In the middle of a centrifuge rotor's bowl, a hub must anchor the lid's knob and keep the shaft nut captive. Heights are from the bowl's floor.
- Body: M25 x 1 inside thread from -1.2 to -6.5 mm, hole bottom at -8; an O-ring lies in a 29 mm recess round the thread and needs a flat cover.
- Knob, shut: M30 x 1.5 inside thread from 8 to 15 mm; below it a 32.2 mm bore whose O-ring, centred at 4.2 mm, needs a 32 mm land. The knob's end stops at 2 mm.
- Nut: 18.8 mm collar, moving between -4.5 and 4 mm.
- Under the nut: a 19 mm shim ring from -8 to -7 mm, and on it an 18 mm disc spring.
- Retainer: M22 x 1 outside thread, 7 mm long, its underside at 4 mm.
- Balancing holes leave 54 mm of floor diameter free.
- Loads: 0.5 kN up from the knob; up to 3.1 kN up from the retainer when the rotor is released.
- Wetted by leaks; autoclaved at 121 °C.
- 1,000 a year.

All the interfaces share one axis, so the hub is a turned part. I choose 7075-T6, hard anodised, because the knob's thread is used at every loading.

A 48 mm flange, 1 mm thick, covers the O-ring and stays 1 mm below the knob's end. Above it a 32 mm plinth forms the seal's land. A 20° lead-in at its top, 1.5 mm long, lets the ring ride on without being cut. The M30 post is smaller than the plinth, so the seal passes over its thread untouched.

Inside, a 19.2 mm pocket clears the shim ring and the nut's collar. It steps out to the M22 thread at 4 mm height, and that step is the retainer's stop. Reliefs behind the threads let the tool run out and the mating parts seat.

The weakest section is the spigot's neck, between 23.4 and 19.2 mm: 140 mm². The 3.1 kN release load adds 22 MPa there to the stress of tightening.

The model, in OpenSCAD:

```openscad
// Hub. Heights are from the rotor body's foot, 24 mm below the bowl's floor.

$fn = 96;
eps = 0.01;

FLOOR_Z = 24;
BOSS_Z = 1;
CONE_L = 15;
EDGE = 0.5;
POCKET_Z = BOSS_Z + CONE_L;
STEP_D = 48;
STEP_H = 1;
SPIGOT_D = 25;
SPIGOT_CHAMFER = 0.7;
SPIGOT_NECK_D = 23.4;
SPIGOT_RELIEF_W = 1.5;
PLINTH_D = 32;
PLINTH_ROUND = 1.5;
PLINTH_H = 6;  // the post seal's land, and its lead-in
PLINTH_LEAD = 1.5;
LEAD_SLOPE = 20;
POST_D = 30;
POST_TOP = 38;
POST_CHAMFER = 1.2;
POST_PITCH = 1.5;  // M30 x 1.5 for the knob, cut under size to leave room for the anodising on both parts' threads
NECK_D = 27.6;  // the relief behind that thread
POCKET_D = 19.2;
SEAT_Z = 28;
RELIEF_D = 22.4;
RELIEF_W = 2;
SPIGOT_Z = POCKET_Z + EDGE;
STEP_Z = FLOOR_Z + STEP_H;
NECK_Z = STEP_Z + PLINTH_H;
NECK_W = 1.5 * POST_PITCH;
RETAINER_D = 22;

function xy(corner) = [corner[0], corner[1]];
function unit(v) = v / norm(v);

// The arc that rounds corner p, between its neighbours a and b.
function rounded(a, p, b, radius, steps = 16) =
    let (
        u = unit(a - p),
        v = unit(b - p),
        half = acos(u * v) / 2,
        inward = unit(u + v),
        centre = p + inward * radius / sin(half),
        middle = atan2(-inward[1], -inward[0]),
        swing = sign(cross(u, v)) * (90 - half)
    )
    [for (i = [0 : steps])
        let (angle = middle + swing * (1 - 2 * i / steps))
        centre + radius * [cos(angle), sin(angle)]];

// A closed outline through [x, y] or [x, y, radius] corners.
module outline(corners) {
    n = len(corners);
    polygon([
        for (i = [0 : n - 1])
            each len(corners[i]) == 3
                ? rounded(xy(corners[(i + n - 1) % n]), xy(corners[i]), xy(corners[(i + 1) % n]), corners[i][2])
                : [corners[i]]
    ]);
}

HUB_POST = [
    [POST_D / 2 - POST_CHAMFER, POST_TOP],
    [POST_D / 2, POST_TOP - POST_CHAMFER],
    [POST_D / 2, NECK_Z]
];
HUB_PLINTH = [
    [PLINTH_D / 2 - PLINTH_LEAD * tan(LEAD_SLOPE), NECK_Z],
    [PLINTH_D / 2, NECK_Z - PLINTH_LEAD, 2 * EDGE],
    [PLINTH_D / 2, STEP_Z, PLINTH_ROUND],
    [STEP_D / 2, STEP_Z, EDGE]
];
HUB_SPIGOT = [
    [STEP_D / 2, FLOOR_Z],
    [SPIGOT_D / 2, FLOOR_Z],
    [SPIGOT_D / 2, SPIGOT_Z + SPIGOT_CHAMFER],
    [SPIGOT_D / 2 - SPIGOT_CHAMFER, SPIGOT_Z]
];

// A groove in the half section, from diameter d outwards.
module groove(d, height, width) {
    translate([d / 2, height])
        square([(PLINTH_D - d) / 2, width]);
}

// The retainer's bore, with its mouth chamfered.
module retainer_bore() {
    polygon([
        [0, SEAT_Z],
        [RETAINER_D / 2, SEAT_Z],
        [RETAINER_D / 2, POST_TOP - EDGE],
        [RETAINER_D / 2 + EDGE + eps, POST_TOP + eps],
        [0, POST_TOP + eps]
    ]);
}

rotate_extrude()
    difference() {
        outline(concat(
            [[POCKET_D / 2, POST_TOP]],
            HUB_POST,
            HUB_PLINTH,
            HUB_SPIGOT,
            [[POCKET_D / 2, SPIGOT_Z]]
        ));
        groove(NECK_D, NECK_Z, NECK_W);
        groove(SPIGOT_NECK_D, FLOOR_Z - SPIGOT_RELIEF_W, SPIGOT_RELIEF_W);
        retainer_bore();
        translate([0, SEAT_Z])
            square([RELIEF_D / 2, RELIEF_W]);
    }
```
